A vertical rod lifts and lowers a liquid-handling tool through 170 mm. Two stand in each instrument, driven from opposite sides; 600 a year.

Datum: the pinion's height is z 0; the rod's axis is x 0, y 0.

- Pinion: module 0.5, 25 teeth, 20°, axis at x 9.25.
- Round guides of 8.03 mm bore; their outer faces, at z ±30, are the travel stops.
- A round shoe, 6.45 mm across and 1 mm off the rod's axis, away from the pinion, presses from +y with 30 N. It must keep the rod from turning and hold it without power.
- Holders of 8.02 mm bore grip the last 10 mm at each end. Each has an M3 set screw 5 mm from the rod's end, on the pinion's side.
- Drive force: 43 N, 60 N peak. Solvent splashes.

The length follows from the neighbours: 170 mm of travel, 60 mm over the guides and two 10 mm grips make 250 mm. Ground 8 mm bar in 303 stainless steel brings the sliding surface with it, resists splashes and cuts well.

Teeth are cut straight into the rod, since a separate rack would not pass the round guides. The pinion's pitch radius is 6.25 mm, so the pitch line lies 3 mm from the axis, on a flat at 3.5 mm. The toothed length of about 186 mm covers the stroke with 8 mm over at each end.

A second flat, 2.5 mm from the axis and facing +y, stays smooth for the shoe. Beside the teeth it is about 5.5 mm wide, which gives the shoe a broad base against turning.

Shallow seats, 3.1 mm across, take the set screws' tips. Teeth and seats are symmetrical about the middle, so the rod turned end for end serves the other side.

The model, in CadQuery:

```python
"""Z rod. Its middle is at z = 0; the teeth look to +x, the shoe's flat to +y."""

import math
import cadquery as cq


def pair(middle, apart):
    return (middle - apart / 2, middle + apart / 2)


MODULE = 0.5
ROD_D = 8
ROD_FLAT = 3.5
ROD_BACK = 2.5
ROD_LENGTH = 250
ROD_CHAMFER = 0.4
SHAFT_Z = 454
RACK_PITCH_Z = math.pi * MODULE
ROD_MIDDLE, RACK_GAPS = SHAFT_Z + 51 * RACK_PITCH_Z, range(-59, 60)  # a rod is the same from both ends, so one piece serves left and right
COLLAR_HEIGHT = 10
(HOLDER_SET_Z, COLLAR_SET_Z), SET_SEAT = pair(ROD_MIDDLE, ROD_LENGTH - COLLAR_HEIGHT), 0.6  # the set screws' tips stand in seats in the rods' flats

r = ROD_D / 2
rod = cq.Workplane("XY").cylinder(ROD_LENGTH, r).edges("%CIRCLE").chamfer(ROD_CHAMFER)
rod = rod.cut(
    cq.Workplane("XY").box(r, ROD_D, ROD_LENGTH, centered=(False, True, True)).translate((ROD_FLAT, 0, 0))
)
rod = rod.cut(
    cq.Workplane("XY").box(ROD_D, r, ROD_LENGTH, centered=(True, False, True)).translate((0, ROD_BACK, 0))
)

line, gap, slope = ROD_FLAT - MODULE, RACK_PITCH_Z / 4, math.tan(math.radians(20))
root, mouth = gap - 1.25 * MODULE * slope, gap + 2 * MODULE * slope
floor, top = line - 1.25 * MODULE, line + 2 * MODULE
comb = [(x, k * RACK_PITCH_Z + z) for k in RACK_GAPS for x, z in ((top, -mouth), (floor, -root), (floor, root), (top, mouth))]
comb += [(top + 1, comb[-1][1]), (top + 1, comb[0][1])]
rod = rod.cut(cq.Workplane("XZ", origin=(0, r, 0)).polyline(comb).close().extrude(ROD_D))

seats = (
    cq.Workplane("YZ", origin=(ROD_FLAT, 0, 0))
    .pushPoints([(0, z - ROD_MIDDLE) for z in (HOLDER_SET_Z, COLLAR_SET_Z)])
    .circle(3.1 / 2)
    .extrude(-SET_SEAT)
)
result = rod.cut(seats)
```
